Needed, 300 times a year: the pivot on which a robot's gas cylinder swings between a cast wall and a bolted steel plate. From the plate's inner face, the plate has a round seat, 58 mm across and 16 mm deep, with 9 mm of steel left behind it and holes for two M6 screws 20 mm either side of the axis; the other way, the cylinder's bearing, 35 mm in bore and 23 mm wide, is centred at 52 mm, and the wall's 35 mm bore runs from 104 to 140 mm. The load is 54 kN at worst, and the plate goes on with the pin already in it.

Since plate and pin go on together, the pin gets a head that drops into the plate's seat from inside and a plain shank that slides through bearing and wall.

The head is 57.94 mm across and 16 mm thick. It passes its share of the load, 54 × 69 / 129 = 29 kN, into the plate at only 31 MPa. It also has room for two M6 threads in its outer face, so the screws come from outside and hold the head against the seat's floor.

Between the middles of its supports, and with the load spread over the bearing's width, the shank sees about 1,580 N m, or 375 MPa. I choose 16MnCr5, whose core yields at roughly 550, with a hard case where the bearing sits. It is turned and then ground 0.02 mm under size.

The shank ends 138 mm in, just inside the wall, and its tip is tapered to find the bore when the plate is offered up.

The part in CadQuery (millimetres):

```python
"""Rear pin."""

from math import radians, tan
import cadquery as cq

LEAD = 0.8  # lead-in chamfer of pilots and seats
PLAY = 0.06
PITCH = {3: 0.5, 4: 0.7, 5: 0.8, 6: 1, 8: 1.25, 10: 1.5, 12: 1.75, 16: 2, 20: 2.5, 24: 3}
TAP_DRILL = {3: 2.5, 4: 3.3, 5: 4.2, 6: 5, 8: 6.8, 10: 8.5, 12: 10.2, 16: 14, 20: 17.5, 24: 21}
DRILL_POINT = 140
RUN_OUT = 2.5

SLOT_OUT = 184
PIN_D = 35
REAR_PIN_IN, REAR_PIN_HEAD, REAR_PIN_HEAD_T, REAR_PIN_SCREWS = 46, 58, 16, ((0, 20), (0, -20))
PIN_PLAY = 0.02


def turned(profile):
    """A profile of corners (radius, height), revolved about z."""
    return cq.Workplane("XZ").polyline(profile).close().revolve(360, (0, 0, 0), (0, 1, 0))


def tapped(m, thread, run_out=RUN_OUT):
    r = TAP_DRILL[m] / 2
    depth = thread + run_out * PITCH[m]
    tip = r / tan(radians(DRILL_POINT / 2))
    return turned([(0, -depth - tip), (r, -depth), (r, -thread), (m / 2, -thread), (m / 2, 3), (0, 3)])


def band(d, low, high, c=0.5):
    """A diameter with both edges chamfered; a negative chamfer suits a bore."""
    return [(d / 2 - c, low), (d / 2, low + abs(c)), (d / 2, high - abs(c)), (d / 2 - c, high)]


def journal(d, low, high):
    """A ground diameter with a lead-in below, and a relief under the shoulder above."""
    r = (d - PIN_PLAY) / 2
    return [(r - 1.2, low), (r, low + 3), (r, high - 3), (r - 0.5, high - 3), (r - 0.5, high)]


REAR_PIN = [
    (0, REAR_PIN_IN - SLOT_OUT),
    *journal(PIN_D, REAR_PIN_IN - SLOT_OUT, 0),
    *band(REAR_PIN_HEAD - PLAY, 0, REAR_PIN_HEAD_T, LEAD),
    (0, REAR_PIN_HEAD_T),
]

part = turned(REAR_PIN)

# keeper screws
keeper_screw = tapped(6, 10)
for x, y in REAR_PIN_SCREWS:
    part = part.cut(keeper_screw.translate((x, y, REAR_PIN_HEAD_T)))

result = part
```
